A flat power lead, 10 × 4 mm, leaves a hip drive downward and has to bend over and lie flat, so that this first bend never flexes. Please design the piece that holds it there. Datum is the hip's pitch axis, x along it, y back. The drive sits in a ring of 61 mm radius. The lead comes out at x = -20, bends at 12 mm radius, and then runs along x with its middle 68 mm under the axis. From x = -8 it starts to turn sideways round the ring. Two M3 threads wait in the ring's underside at x = -9.5, y = ±17. The thigh's wall sweeps past at 72 mm radius, over ±70°. The only load is the lead's own springiness. Quantity: 400 a year.

Only 2 mm lie between the lead's outer face, at 70 mm radius, and the sweeping wall at 72 mm. I split that evenly: a 1 mm roof over the lead and 1 mm of air. That is thin, but it only has to resist a springy lead.

The piece is a small bridge, 6 mm wide along x, so it covers the end of the first bend and stops just after the sideways turn begins. The opening is 10.4 mm wide, with corners rounded like the lead's edges, and is open toward the ring so that the bending lead has room.

Two feet follow the ring's 61 mm radius. Their screw seats are flat and lie 61.3 mm below the axis, which keeps the heads inside the saddle's own radius. It is filament printed in PA12, which needs no tool and insulates.

The model, in CadQuery:

```python
"""Lead saddle. Holds the lead flat on the ring, where it has bent over from the module's lower mouth, so that this bend stays still and passes under the thigh's lip."""

import cadquery as cq

HIP_R = 61
HARNESS_W, HARNESS_D = 10, 4  # the flat lead: two 3.3 mm2 FEP cores and a CAN pair in a braided sleeve
CLEAR = {2.5: 2.9, 3: 3.4, 4: 4.5, 5: 5.5, 6: 6.6}  # ISO 273 medium
SADDLE_X, SADDLE_R, SADDLE_SCREW, SADDLE_SEAT = (-12.5, -6.5), 71, 17, -61.3  # it holds the lower lead down on the ring; its screws from the lead, and their seat
PITCH_LOOP = (68, 82)


def symmetric(half):
    return [*half, *[(-a, b) for a, b in half[::-1]]]


def saddle_screws():
    return [(sum(SADDLE_X) / 2, s * SADDLE_SCREW) for s in (1, -1)]


half, toe, roof = HARNESS_W / 2 + 0.2, SADDLE_SCREW + 4, PITCH_LOOP[0] + HARNESS_D / 2
width = SADDLE_X[1] - SADDLE_X[0]
side = cq.Workplane("YZ", origin=(SADDLE_X[0], 0, 0))

ring = side.circle(SADDLE_R).circle(HIP_R).extrude(width)
lead = (
    cq.Workplane("XY", origin=(SADDLE_X[0], 0, -roof))
    .box(width, 2 * half, roof, centered=(False, True, False))
    .edges("|X")
    .fillet(HARNESS_D / 2)
)
screws = cq.Workplane("XY").pushPoints(saddle_screws()).circle(CLEAR[3] / 2).extrude(SADDLE_SEAT)

result = (
    side.polyline(symmetric([(toe, 0), (toe, SADDLE_SEAT), (SADDLE_SCREW - 4, SADDLE_SEAT), (half + 1.5, -SADDLE_R)]))
    .close()
    .extrude(width)
    .intersect(ring)
    .cut(lead)
    .cut(screws)
)
```
